The fixed foot of a palletizing robot carries the turning column and takes at most 49,000 N m of tilt and 35,000 N m of twist. Heights are from the floor, radii from the turning axis. A gear unit sits at 226 mm on a 330 mm nose, 6 mm long, with fifteen M16 screws from below on a 290 mm circle; its 470 mm ring turns above. M24 anchors stand 390 mm out on the diagonals and 67 mm to either side. A 28 mm conduit enters at the rear and rises on the axis. A sliding stop at the rear, radius 276 mm, has a 36 x 30 mm stem and a 52 x 80 x 12 mm head, and travels 76 mm each way; a lug sweeps against its lower end, 245 to 276 mm high, to radius 312. Four fork pockets and a connector housing bolt on. The shop needs 600 a year.

Tilt and twist have to spread from a 290 mm screw circle to anchors 780 mm apart, so I make a hollow cone that flares into a square plate. It is sand-cast in ductile iron, with a wall of about 22 mm in the cone and 14 mm in the plate. The flats milled at 45 mm for the fork pockets cut into the cone at radius 270, where the bell inside is already 40 mm high; a plain bell would leave only about 4 mm there, at four spots. So the bell steps back round each flat, and at least 22 mm of iron stays below the flat and beside it. Tilt over one diagonal pulls 49,000 / 0.78 = 63 kN at a corner, or 31 kN per anchor at the corner that has two; the others have three.

Only the corner feet touch the floor. They stand 10 mm below the plate, so at floor level nothing else is milled. The deck under the gear unit is 30 mm thick, with a 72 mm hole for the cables, and the open bell lets the screws in from beneath.

A tower at the rear rises to 315 mm. It holds the cable tunnel, 230 x 130 mm, and above it a curved passage for the lug, 229 to 280 mm high and out to radius 330. The stop's slot is milled down into that passage, 182 mm long for the 30 mm stem and its 152 mm of travel.

CAD program (CadQuery, mm):

```python
"""Base."""

from math import cos, radians, sin, sqrt, tan
import cadquery as cq

STOCK = 3  # cast on every machined face
LEAD_IN = 1  # chamfer at the mouth of every seat
DRAFT = 1.2  # degrees
PRINT = 40  # by which a cored room runs on past its opening
PITCH = {8: 1.25, 12: 1.75}
A1_CARRIER, A1_SPIGOT, A1_SLEEVE = 340, 6, 90
A1_SCREWS, A1_SCREW_CIRCLE, A1_SCREW_HOLE = 18, 290, 17.5
A1_DOWEL, A1_DOWEL_OUT = 12, 118
NOSE_STEP = 10  # the carrier's spigot is this much smaller than the carrier
DOWEL_DEEPER = 2
A1_CARRIER_Z = 226
PLATE_HALF, FOOT_HALF, FOOT_DIAGONAL, FOOT_FROM, PLATE_UNDER, PLATE_TOP = 354, 377, 433, 215, 10, 24
ANCHOR_DIAGONAL, ANCHOR_PITCH, ANCHOR_HOLE = 780, 67, 26  # for M24 anchors
LOCATOR_RADIUS, LOCATOR_ASIDE, LOCATOR_HOLE = 408, 30, 16
CONE = [(350, PLATE_TOP), (295, 48), (245, 98), (213, 160), (204, 205)]  # radius, height
BELL = [(309, PLATE_UNDER), (275, 36), (226, 88), (192, 155), (178, 193)]  # inside the cone
BASE_DECK_Z = 196  # the seat of the carrier's screws
TOWER_HALF, TOWER_FROM, TOWER_REAR, TOWER_TOP, TOWER_CLEAR = 168, 110, 350, 315, 241
LUG_WAY = (330, 229, 280)  # radius, floor and roof of the passage for the stop lug
TUNNEL, TOWER_ROOM = (230, 130, 116), (296, 150, 22)  # the cable way: width, height and middle of its mouth; width, height and rear wall of its room
POCKET_X, POCKET_Y, POCKET_PAD_Z = 195, 322, 45
POCKET_NECK = 124
POCKET_SCREWS = (76, 36)
POCKET_BACKING = 22  # iron kept between the bell and the pockets' flats, which cut into the cone
STOP_X = 276
STOP_TRAVEL = 76
STOP_STEM = (36, 30)
STOP_HEAD = (52, 80, 12)
STOP_COVER_SCREWS = (37, 112)
HOUSING_FRONT_LIP = 46
HOUSING_SCREW_Z = (98, 226)

QUARTERS = (0, 90, 180, 270)
DIAGONALS = (45, 135, 225, 315)


def spun(x, y, angle):
    """The point, turned about the origin."""
    c, s = cos(radians(angle)), sin(radians(angle))
    return x * c - y * s, x * s + y * c


def turned(profile):
    """The solid of revolution of (radius, height) corners."""
    return cq.Workplane("XZ").polyline(profile).close().revolve(360, (0, 0), (0, 1))


def flared(curve, closing):
    """The solid of revolution whose wall is a smooth curve, closed by straight lines."""
    return (
        cq.Workplane("XZ")
        .spline(curve)
        .polyline(closing, includeCurrent=True)
        .close()
        .revolve(360, (0, 0), (0, 1))
    )


def cylinder(across, low, high):
    return cq.Workplane("XY", origin=(0, 0, low)).circle(across / 2).extrude(high - low)


def rounded_box(length, width, height, radius):
    """An upright block that stands on the origin."""
    return cq.Workplane("XY").box(length, width, height, centered=(True, True, False)).edges("|Z").fillet(radius)


def rounded_polygon(corners, radius):
    wire = cq.Wire.makePolygon([cq.Vector(x, y, 0) for x, y in corners], close=True)
    return wire.fillet2D(radius, wire.Vertices())


def layered(outline, layers):
    """The ruled solid through the outline at each (height, inset)."""
    wires = [
        (outline.offset2D(-inset)[0] if inset else outline).moved(cq.Location(cq.Vector(0, 0, z)))
        for z, inset in layers
    ]
    return cq.Workplane(obj=cq.Solid.makeLoft(wires, True))


def drilled(mouths, across, depth, pitch=0, reamed=False):
    """Holes at the points. pitch: tapped to that depth; reamed: for a pin, with a lead-in."""
    r = across / 2
    core, bottom = r - pitch / 2, depth + 3 * pitch
    wall = [(r, -depth), (core, -depth), (core, -bottom)] if pitch else [(r, -depth)]
    mouth = [(r + LEAD_IN / 2, 0.5), (r + LEAD_IN / 2, 0), (r, -LEAD_IN / 2)] if reamed else [(r, 0.5)]
    hole = turned([(0, 0.5), *mouth, *wall, (0, -bottom - 0.6 * core)]).val()
    return mouths.eachpoint(lambda place: hole.moved(place), True)


def tapped(mouths, size, depth):
    return drilled(mouths, size, depth, PITCH[size])


def points(height, places):
    return cq.Workplane("XY", origin=(0, 0, height)).pushPoints(places)


FOOT_CORNER = FOOT_DIAGONAL * sqrt(2) - FOOT_HALF
POCKET_PADS = [(sx * (POCKET_X - POCKET_SCREWS[0] + 6), sy * POCKET_Y) for sx in (-1, 1) for sy in (-1, 1)]
POCKET_SCREWS_AT = [
    (sx * (POCKET_X - POCKET_SCREWS[0]), sy * POCKET_Y + side * POCKET_SCREWS[1])
    for sx in (-1, 1) for sy in (-1, 1) for side in (-1, 1)
]
STOP_COVER_SPOTS = [(STOP_X + sx * STOP_COVER_SCREWS[0], sy * STOP_COVER_SCREWS[1]) for sx in (-1, 1) for sy in (-1, 1)]
HOUSING_SCREWS_AT = [(side * (TOWER_HALF - HOUSING_FRONT_LIP + 10), z) for side in (-1, 1) for z in HOUSING_SCREW_Z]


def base_outside():
    top = A1_CARRIER_Z + A1_SPIGOT + STOCK
    corner = [
        (PLATE_HALF, FOOT_FROM - 60), (FOOT_HALF, FOOT_FROM - 25), (FOOT_HALF, FOOT_CORNER),
        (FOOT_CORNER, FOOT_HALF), (FOOT_FROM - 25, FOOT_HALF), (FOOT_FROM - 60, PLATE_HALF),
    ]
    plate = rounded_polygon([spun(x, y, a) for a in QUARTERS for x, y in corner], 25)
    body = layered(plate, [(PLATE_UNDER, 0.1), (PLATE_TOP - 3, 0.4), (PLATE_TOP, 3)])

    foot_outline = [
        (FOOT_HALF - 2, FOOT_FROM - 20), (FOOT_HALF - 2, FOOT_CORNER - 1), (FOOT_CORNER - 1, FOOT_HALF - 2),
        (FOOT_FROM - 20, FOOT_HALF - 2), (FOOT_FROM - 45, FOOT_HALF - 60), (FOOT_HALF - 60, FOOT_FROM - 45),
    ]
    inset = (PLATE_UNDER + STOCK) * tan(radians(2 * DRAFT))
    foot = layered(rounded_polygon(foot_outline, 20), [(-STOCK, inset), (PLATE_UNDER, 0)])
    for angle in QUARTERS:
        body = body.union(foot.rotate((0, 0, 0), (0, 0, 1), angle))

    body = body.union(flared(CONE, [(CONE[-1][0] - 1, top), (0, top), (0, PLATE_TOP - 5), (CONE[0][0], PLATE_TOP - 5)]))

    tower = (
        rounded_box(TOWER_REAR - TOWER_FROM, 2 * TOWER_HALF, TOWER_TOP + STOCK - PLATE_TOP + 5, 5)
        .translate(((TOWER_FROM + TOWER_REAR) / 2, 0, PLATE_TOP - 5))
        .cut(cylinder(2 * TOWER_CLEAR, LUG_WAY[1] - 6, 400))
    )
    body = body.union(tower)

    x, y = 56 / 2, POCKET_NECK / 2
    height = POCKET_PAD_Z + STOCK - PLATE_UNDER
    pad = layered(
        rounded_polygon([(-x, -y), (x, -y), (x, y), (-x, y)], 8),
        [(PLATE_UNDER, 0), (PLATE_UNDER + height, height * tan(radians(DRAFT)))],
    )
    for px, py in POCKET_PADS:
        body = body.union(pad.translate((px, py, 0)))
    return body


def base_bell():
    bore = A1_SLEEVE / 2 - 9
    bell = flared(BELL, [(bore, BELL[-1][1]), (bore, A1_CARRIER_Z + PRINT), (0, A1_CARRIER_Z + PRINT), (0, -PRINT), (BELL[0][0] - 3, -PRINT)])
    # the flat's outline, larger all round by the backing
    backing = rounded_box(76 + 2 * POCKET_BACKING, POCKET_NECK + 14 + 2 * POCKET_BACKING, 3 * POCKET_BACKING, 10 + POCKET_BACKING)
    for x, y in POCKET_PADS:
        bell = bell.cut(backing.translate((x, y, POCKET_PAD_Z - POCKET_BACKING)))
    tunnel = (
        cq.Workplane("XY", origin=(60, 0, TUNNEL[2]))
        .box(TOWER_REAR, TUNNEL[0], TUNNEL[1], centered=(False, True, True))
        .edges("|X").fillet(30)
    )
    room = (
        cq.Workplane("XY", origin=(TOWER_FROM + 12, 0, TUNNEL[2]))
        .box(TOWER_REAR - TOWER_ROOM[2] - TOWER_FROM - 12, TOWER_ROOM[0], TOWER_ROOM[1], centered=(False, True, True))
        .edges("|X").fillet(24)
    )
    return bell.union(tunnel).union(room)


def base_lug_way():
    radius, floor, roof = LUG_WAY
    section = (
        cq.Sketch()
        .push([(radius - 55, (floor + roof) / 2)])
        .rect(110, roof - floor)
        .reset()
        .vertices()
        .fillet(14)
    )
    return (
        cq.Workplane("XZ")
        .placeSketch(section)
        .revolve(120, (0, 0), (0, 1))
        .rotate((0, 0, 0), (0, 0, 1), -60)
    )


part = base_outside().cut(base_bell()).cut(base_lug_way())

# the feet's soles
sole = rounded_box(110, 290, 2 * STOCK, 10).translate((ANCHOR_DIAGONAL / 2 - 6, 0, -2 * STOCK))
for turn in DIAGONALS:
    part = part.cut(sole.rotate((0, 0, 0), (0, 0, 1), turn))
gap = rounded_box(110, 60, PLATE_UNDER + 1, 10).translate((ANCHOR_DIAGONAL / 2 - 6, 0, -1))
part = part.cut(gap.rotate((0, 0, 0), (0, 0, 1), 225))

# the carrier's seat, and the deck under its screws
seat = (A1_CARRIER - NOSE_STEP) / 2
part = (
    part
    .cut(cylinder(A1_SCREW_CIRCLE + 36, BASE_DECK_Z - 2 * STOCK, BASE_DECK_Z))
    .cut(cylinder(2 * CONE[-1][0] + 4, A1_CARRIER_Z + A1_SPIGOT, A1_CARRIER_Z + A1_SPIGOT + 2 * STOCK))
    .cut(
        turned([
            (0, 0), (seat, 0), (seat, A1_SPIGOT - LEAD_IN), (seat + LEAD_IN, A1_SPIGOT),
            (seat + LEAD_IN, A1_SPIGOT + 0.5), (0, A1_SPIGOT + 0.5),
        ]).translate((0, 0, A1_CARRIER_Z))
    )
)

# the pockets' flats
pocket = rounded_box(76, POCKET_NECK + 14, 32, 10)
for x, y in POCKET_PADS:
    part = part.cut(pocket.translate((x, y, POCKET_PAD_Z)))

# the tower's top, and the slot for the stop
part = (
    part
    .cut(rounded_box(210, 2 * TOWER_HALF + 20, 2 * STOCK, 10).translate((TOWER_REAR - 90, 0, TOWER_TOP)))
    .cut(
        rounded_box(STOP_HEAD[0] + 1, 2 * STOP_TRAVEL + STOP_HEAD[1] + 20, STOP_HEAD[2] + 1, 8)
        .translate((STOP_X, 0, TOWER_TOP - STOP_HEAD[2] - 0.5))
    )
    .cut(
        rounded_box(STOP_STEM[0] + 0.4, 2 * STOP_TRAVEL + STOP_STEM[1], TOWER_TOP - LUG_WAY[2], 8)
        .translate((STOP_X, 0, LUG_WAY[2] - 1))
    )
)

# The carrier's screws leave out the places where a crankshaft stands.
carrier_spots = [spun(A1_SCREW_CIRCLE / 2, 0, 360 * k / A1_SCREWS) for k in range(A1_SCREWS) if k % 6]
anchors = [spun(ANCHOR_DIAGONAL / 2, k * ANCHOR_PITCH, turn) for turn in DIAGONALS for k in (-1, 0, 1) if k or turn != 225]
locators = [spun(LOCATOR_RADIUS, LOCATOR_ASIDE + 10, 225), spun(LOCATOR_RADIUS, -LOCATOR_ASIDE, 135)]
tower_rear = cq.Workplane("YZ", origin=(TOWER_REAR, 0, 0))

result = (
    part
    .cut(points(BASE_DECK_Z - 1, carrier_spots).circle(A1_SCREW_HOLE / 2).extrude(A1_CARRIER_Z - BASE_DECK_Z + 2))
    .cut(drilled(points(A1_CARRIER_Z, [(-A1_DOWEL_OUT, 0)]), A1_DOWEL, A1_DOWEL + DOWEL_DEEPER, reamed=True))
    .cut(tapped(points(POCKET_PAD_Z, POCKET_SCREWS_AT), 12, 23))
    .cut(tapped(points(TOWER_TOP, STOP_COVER_SPOTS), 8, 12))
    .cut(tapped(tower_rear.pushPoints([(70, 212)]), 8, 11))  # earth
    .cut(tapped(tower_rear.pushPoints(HOUSING_SCREWS_AT), 8, 16))
    .cut(points(-1, anchors).circle(ANCHOR_HOLE / 2).extrude(PLATE_TOP + 1.5))
    .cut(drilled(points(PLATE_TOP, locators), LOCATOR_HOLE, PLATE_TOP + 1, reamed=True))
)
```
